Each finger's first segment is an open metal trough, and 600 covers a year are needed to close its back. With the knuckle pin as datum, y toward the back and z toward the tip, the segment is 17 mm wide, its rim lies at y 9 from z −2.4 to 38, its channel is 8.9 mm wide, with its floor at y −3.4 from z 4 to 25 and at y 0.5 above that, and it has M1.6 threads at x ±6.3, z 15; above z 26 the channel widens to 11.6 mm, and there the next segment's crank, 8 mm wide, swings up to y 12.1; the cover must stay within 18 mm behind the pin to pass the hand's back shell. A 3 mm thick strut moves in the channel's middle plane up to y 11.9, a 0.6 mm sensor lead with a loose loop must be kept off it on one side between z 9 and 27, and the next segment's tongue, 6.6 mm wide with its inner face at y 12.4, slides in from z 31.5 upward, all under light knocks only.

What matters here is keeping a fine lead away from a moving strut; the loads are small. PA12 printed from powder gives the thin inner fins and the rounded outside in one piece, without a tool, and is painted to match the finger.

Two fins, 0.95 mm thick, stand 4.5 mm apart. The strut has 0.75 mm on each side, and the lead gets a lane of its own between a fin and the channel's wall. The cover can shift and turn in its screw holes, which moves the fins' upper end by up to 0.32 mm, and the strut has 0.15 mm of play with its joints. Fins 3.5 mm apart, with 0.25 mm on each side, would fall 0.22 mm short of that and could rub on the strut even if the print were true. At 4.5 mm, 0.28 mm is left for the print's error, and the lead's lane is 1.25 mm wide, of which 0.65 mm stays free at the worst. Behind the strut the cover is 1.5 mm thick.

Short tongues beside the fins drop into the channel with 0.2 mm of play and locate the cover. Two M1.6 screws hold it, their heads sunk so that 1.75 mm of plastic lies beneath. Toward the flank, a round pocket would leave a wall only 0.17 mm thick at the seat, which runs out to nothing 0.5 mm higher, too thin to print soundly; so each pocket is open to the flank, and the seat stays whole. The outside follows the segment's 17 mm width and ends 15 mm behind the pin.

A slot 7.2 mm wide at the upper end lets the next segment's tongue slide in with 0.3 mm on each side. The play in the screw holes could move this end by up to 0.59 mm, so the cover is centred on the tongue, with the finger straight, before its screws are tightened.

The part in FreeCAD (millimetres):

```python
"""Finger cover."""

import FreeCAD as App
import Part
from FreeCAD import Vector

END_PLAY = 0.05
PRINT_PLAY = 0.2
FLANGE_THICK = 0.4
BUSH_ROOM = FLANGE_THICK + END_PLAY
CLEAR = {1.6: 1.8, 2: 2.2, 2.2: 2.4, 2.5: 2.7, 3: 3.4}  # clearance holes
FINGER_HALF = 8.5
FINGER_SPLIT = 9
FINGER_BACK = 15
FINGER_ROUND = 6
KNUCKLE_HALF = 4
ROOT_SLOT = (KNUCKLE_HALF + BUSH_ROOM, 7.8)
CHANNEL_HALF, CHANNEL_FLOOR, CHANNEL_SPAN = ROOT_SLOT[0], -3.4, (4, 25)
FORK_HALF = 5.8
END_TONGUE = (3.3, 12.4, 31.5)
COVER_SCREW, COVER_SEAT, COVER_SPAN = (6.3, 15), 1.8, (-3, 38.8)
FINS, LANE_BACK = (2.25, 3.2, 9, 27), 12.8  # the cover's fins part the touch lead's lane from the strut: from and to in x and in z

X, Y, Z = Vector(1, 0, 0), Vector(0, 1, 0), Vector(0, 0, 1)


def block(x0, x1, y0, y1, z0, z1, r=0, axis=Z):
    """A box between two corners, its edges along the axis rounded with r."""
    box = Part.makeBox(x1 - x0, y1 - y0, z1 - z0, Vector(x0, y0, z0))
    if not r:
        return box
    edges = [e for e in box.Edges if abs((e.Vertexes[1].Point - e.Vertexes[0].Point).dot(axis)) > 1e-6]
    return box.makeFillet(r, edges)


def along_x(corners, x0, x1):
    """Extrudes a polygon through corners (y, z)."""
    points = [Vector(x0, y, z) for y, z in corners]
    return Part.Face(Part.makePolygon(points + points[:1])).extrude(X * (x1 - x0))


(low, high), x, z = COVER_SPAN, *COVER_SCREW
fin_in, fin_out, fin_low, fin_high = FINS

cover = block(-FINGER_HALF, FINGER_HALF, 0, FINGER_BACK, low, high, FINGER_ROUND)
cover = cover.common(along_x([(FINGER_SPLIT + 0.05, high), (FINGER_SPLIT + 0.05, low + 2), (11.5, low), (FINGER_BACK + 1, low), (FINGER_BACK + 1, 22), (FINGER_BACK - 0.5, high)], -9, 9))
cover = cover.cut(block(-fin_in, fin_in, 0, FINGER_BACK - 1.5, low, high, 1))
cover = cover.cut(block(-FORK_HALF, FORK_HALF, 0, LANE_BACK, z + 4, high, 1))
cover = cover.cut(block(-END_TONGUE[0] - 0.3, END_TONGUE[0] + 0.3, 0, 20, END_TONGUE[2] - 0.4, 50, 1.3, Y))
for way in (-1, 1):
    fin = along_x([(CHANNEL_FLOOR + 0.3, fin_low), (LANE_BACK + 0.2, fin_low), (LANE_BACK + 0.2, fin_high), (1, fin_high), (1, CHANNEL_SPAN[1] - 1), (CHANNEL_FLOOR + 0.3, CHANNEL_SPAN[1] - 1)],
                  *sorted((way * fin_in, way * fin_out)))
    cover = cover.fuse(fin).removeSplitter()
    tongue = block(*sorted((way * fin_in, way * (CHANNEL_HALF - PRINT_PLAY))), FINGER_SPLIT - 2, LANE_BACK, fin_low - 2.5, fin_low + 2)  # locating tongue
    cover = cover.fuse(tongue).removeSplitter()
    cover = cover.cut(Part.makeCylinder((CLEAR[1.6] + 0.1) / 2, 20, Vector(way * x, 0, z), Y))
    # open to the flank, where a wall would be too thin to print
    seat = FINGER_SPLIT + COVER_SEAT
    top, bottom = Vector(way * x, seat, z + 1.75), Vector(way * x, seat, z - 1.75)
    arc = Part.Arc(top, Vector(way * (x - 1.75), seat, z), bottom).toShape()
    sides = Part.makePolygon([bottom, bottom + X * (way * x), top + X * (way * x), top])
    cover = cover.cut(Part.Face(Part.Wire([arc] + sides.Edges)).extrude(Y * (20 - seat)))

result = cover.removeSplitter()
Part.show(result)
```
